Design the wheel body for a 0.5 kg indoor robot; we need 3,000 a year. Take the tyre's inner side face as zero, outward positive.

The tyre is rubber, 60 mm outside and 8 mm wide. Unstretched, its bore is 50.1 mm, with a groove 52.9 mm across and 2.2 mm wide at mid-width. It must stay on without glue.

The drive shaft is 5.4 mm round with flats 3.7 mm apart where the flats begin; both taper by 0.55° a side toward its tip. The flats run from −3.7 to 4.4 mm, and a bore in the shaft's end takes a 2.2 mm screw. The gearbox face is at −4.2 mm. Two fixing screws of the drive reach out to 0.5 mm, and up to 23.8 mm from the axis.

The wheel carries up to 2.4 N, and 65 mN m at stall. Users take it off to change it.

The drive's screws decide the shape. They reach inside the tyre's width, so the wheel is hollow on that side: the rim's mouth has a radius of 24.5 mm, which clears them by 0.7 mm, and the spokes start only at 3.5 mm.

It is moulded in ABS. The rim is 51.2 mm across with a 54 mm ridge, 2.2 mm wide. The tyre stretches by about 2 % and its groove locks on the ridge.

The hub reaches inward to −3.2 mm, 1 mm short of the gearbox, so the flats engage over about 7 mm. The flatted bore tapers like the shaft and has 0.12 mm of play, and a flared mouth helps the user find the shaft. A screw through a 2.4 mm hole keeps the wheel on.

Five spokes, each slit by a 2.2 mm slot, become pairs of ribs under 2 mm thick. With the pocketed hub, this avoids the worst lumps. About 3 mm is left at the hub end of each spoke, 3.3 mm through the rim at the ridge, and about 4.5 mm where a spoke meets the rim behind the ridge. Slight sinks may show there, but they won't free the tyre, which is stretched by 0.55 mm a side.

The part in CadQuery (millimetres):

```python
"""Wheel."""

import math
import cadquery as cq

DRAFT, FINE_DRAFT = 0.7, 0.55  # degrees on the mouldings: walls; shafts and bores
GEARBOX_Y = 23  # from the robot's middle to the gearbox's inner face; WHEEL_Y: from the robot's middle to the tyre's
BOX_T = 18.8
SHAFT_D = 5.4
SHAFT_FLATS = 3.7
SHAFT_OUT = 8.6
WHEEL_W, WHEEL_Y, SEAT_PLAY = 8, 46, 0.12
RIM_R, RIM_BORE_R, RIM_MOUTH_R, RIDGE_R, RIDGE_W = 25.6, 23.7, 24.5, 27, 2.2
SPOKES, SPOKE_TURN, SPOKE_Z, SPOKE_FACE, SPOKE_W, SPOKE_SLOT, SPOKE_SLOT_R = 5, 25, 3.5, 6.7, (5.8, 5.2), 2.2, (11, 22.5)
HUB_D, HUB_POCKET, HUB_WALL, HUB_BOSS, HUB_BOSS_Z = 19.4, 15.8, 1.6, 8.6, -3.2
HUB_HOLE, HUB_HOLE_R, HUB_HOLE_TURN = 2.6, 6.3, 44
SPOKE_BLEND, SPOKE_EDGE = 1.3, 0.4


def level(z):
    return cq.Workplane("XY", origin=(0, 0, z))


def about(middle, width):
    return middle - width / 2, middle + width / 2


def flatted(z, d, flats):
    """Outline at z of a round shaft with two flats."""
    r, y = d / 2, flats / 2
    x = math.sqrt(r**2 - y**2)
    return (
        level(z)
        .moveTo(-x, -y)
        .lineTo(x, -y)
        .threePointArc((r, 0), (x, y))
        .lineTo(-x, y)
        .threePointArc((-r, 0), (-x, -y))
        .close()
    )


ridge = about(WHEEL_W / 2, RIDGE_W)
seat = GEARBOX_Y + BOX_T + SHAFT_OUT - WHEEL_Y
spoke_t = SPOKE_FACE - SPOKE_Z

# Spokes, the first along x until the disc is turned
windows = (
    cq.Sketch()
    .circle(RIM_MOUTH_R)
    .circle(HUB_D / 2, mode="s")
    .parray(0, 0, 360, SPOKES)
    .polygon(
        [
            (HUB_D / 2 - 1, -SPOKE_W[0] / 2),
            (RIM_R, -SPOKE_W[1] / 2),
            (RIM_R, SPOKE_W[1] / 2),
            (HUB_D / 2 - 1, SPOKE_W[0] / 2),
            (HUB_D / 2 - 1, -SPOKE_W[0] / 2),
        ],
        mode="s",
    )
    .reset()
    .vertices()
    .fillet(SPOKE_BLEND)
    .reset()
)
slots = (
    level(SPOKE_FACE)
    .polarArray(sum(SPOKE_SLOT_R) / 2, 0, 360, SPOKES)
    .slot2D(SPOKE_SLOT_R[1] - SPOKE_SLOT_R[0], SPOKE_SLOT)
    .extrude(-spoke_t, taper=2)
)
disc = (
    level(SPOKE_Z)
    .circle(RIM_R - 0.1)
    .extrude(spoke_t)
    .cut(level(SPOKE_Z).placeSketch(windows).extrude(spoke_t, taper=-2))
)
disc = (
    disc.newObject(disc.faces(">Z").val().innerWires())
    .edges()
    .fillet(SPOKE_EDGE)
    .cut(slots)
    .rotate((0, 0, 0), (0, 0, 1), SPOKE_TURN)
)

rim = (
    cq.Workplane("XZ")
    .polyline(
        [
            (RIM_MOUTH_R, 0),
            (RIM_R - 0.03, 0),
            (RIM_R, ridge[0]),
            (RIDGE_R - 0.3, ridge[0]),
            (RIDGE_R, SPOKE_Z),
            (RIDGE_R - 0.03, ridge[1] - 0.3),
            (RIDGE_R - 0.3, ridge[1]),
            (RIM_R, ridge[1]),
            (RIM_R - 0.03, WHEEL_W),
            (RIM_BORE_R + 0.4, WHEEL_W),
            (RIM_BORE_R, SPOKE_Z),
        ]
    )
    .close()
    .revolve(360, (0, 0), (0, 1))
)

hub_floor = SPOKE_FACE - HUB_WALL
wheel = (
    disc.union(rim)
    .cut(level(SPOKE_Z).circle(HUB_POCKET / 2).extrude(hub_floor - SPOKE_Z, taper=2))
    .union(level(hub_floor).circle(HUB_BOSS / 2).extrude(HUB_BOSS_Z - hub_floor, taper=DRAFT))
    # TT wheel shaft
    .cut(flatted(HUB_BOSS_Z, SHAFT_D + SEAT_PLAY, SHAFT_FLATS + SEAT_PLAY).extrude(seat - HUB_BOSS_Z, taper=FINE_DRAFT))
    .cut(flatted(HUB_BOSS_Z, SHAFT_D + 0.7, SHAFT_FLATS + 0.7).extrude(0.4, taper=40))
    .cut(level(seat).circle(2.4 / 2).extrude(WHEEL_W - seat))
    .cut(
        level(SPOKE_Z)
        .polarArray(HUB_HOLE_R, HUB_HOLE_TURN, 360, 2)
        .circle(HUB_HOLE / 2)
        .extrude(WHEEL_W - SPOKE_Z)
    )
)

result = wheel
```
